On a roller deck, a side guide keeps pallets in their lane, and two of these carry it. Datums are the front face and underside of the deck's 108 mm high front rail. The guide is a tube 30 mm high; its back is 60 mm behind that face and its middle 165 mm up. Two bolts through the rail are available: M10 at 70 mm height, into a roller's axle, and M8 at 30 mm. While a full pallet is being steered in, the guide pushes forward, away from the deck, with an estimated 1.7 kN on each bracket. The guide will be welded on. We need 80 a year.

The push pulls the upper part away from the rail, so bending peaks at the M10 bolt: 1,700 N × 95 mm = 162 N m. The plate is 70 mm wide and 8 mm thick, less an 11 mm hole, which gives 257 MPa. S235 would yield there; S355 holds.

The bracket stands in front of the rail, rises past its top and turns back over it to the guide's middle. One 90° bend does this, with an inside radius of 16 mm, twice the thickness. The lower 9 mm hole takes the M8 bolt, which stops the bracket turning about the axle's bolt. It is cut on the laser and bent on the brake, with both holes in the flat blank.

The model, in build123d:

```python
"""Guide bracket.

The front rail's front face lies on y = -670, with the deck behind it toward +y; the rail's underside lies on z = 0.
"""

from functools import cache
from build123d import *

Y = Vector(0, 1, 0)
Z = Vector(0, 0, 1)
UP = (Align.CENTER, Align.CENTER, Align.MIN)
CLEAR = {3: 3.2, 5: 5.5, 6: 6.6, 8: 9, 10: 11, 12: 13.5}  # ISO 273
ROLLER_Z = 70
DECK_FRONT = -670
LANE_Y = -600
LANE_Z = 165
LANE_TUBE = (20, 30, 2)
LANE_BRACKET_T = 8
LANE_BRACKET_W = 70
LANE_BOLT_Z = 30


def seat(at, out=Z, along=None):
    """The place whose z points along out and whose x lies along along."""
    return Plane(origin=at, z_dir=out, x_dir=along).location


def pierce(points, out, d, depth):
    """Plain holes whose mouths face out."""
    with Locations(*[seat(at, -out) for at in points]):
        Cylinder(d / 2, depth, align=UP, mode=Mode.SUBTRACT)


def folded(plane, points, t, radius=None):
    """The section of a sheet of thickness t whose middle runs through the points, bent to an inside radius."""
    line, radius = [Vector(*p) for p in points], radius or t
    ways = [(b - a).normalized() for a, b in zip(line, line[1:])]
    normals = [Z.cross(way) for way in ways]
    mitres = [normals[0], *((a + b) / (1 + a.dot(b)) for a, b in zip(normals, normals[1:])), normals[-1]]
    left, right = ([p + m * (side * t / 2) for p, m in zip(line, mitres)] for side in (1, -1))
    with BuildSketch(plane, mode=Mode.PRIVATE) as section:
        Polygon(*right, *reversed(left), align=None)
        for k in range(1, len(line) - 1):
            inner, outer = (left[k], right[k]) if ways[k - 1].cross(ways[k]).Z > 0 else (right[k], left[k])
            fillet(section.vertices().sort_by_distance(inner)[0], radius)
            fillet(section.vertices().sort_by_distance(outer)[0], radius + t)
    return section.sketch


@cache
def make_guide_bracket():
    t, face = LANE_BRACKET_T, DECK_FRONT - LANE_BRACKET_T / 2
    with BuildPart() as bracket:
        extrude(folded(Plane.YZ, [(face, 8), (face, LANE_Z), (LANE_Y - LANE_TUBE[0] / 2, LANE_Z)], t, 2 * t), LANE_BRACKET_W / 2, both=True)
        pierce([(0, DECK_FRONT, ROLLER_Z)], Y, CLEAR[10], t)
        pierce([(0, DECK_FRONT, LANE_BOLT_Z)], Y, CLEAR[8], t)
    return bracket.part


result = make_guide_bracket()
```
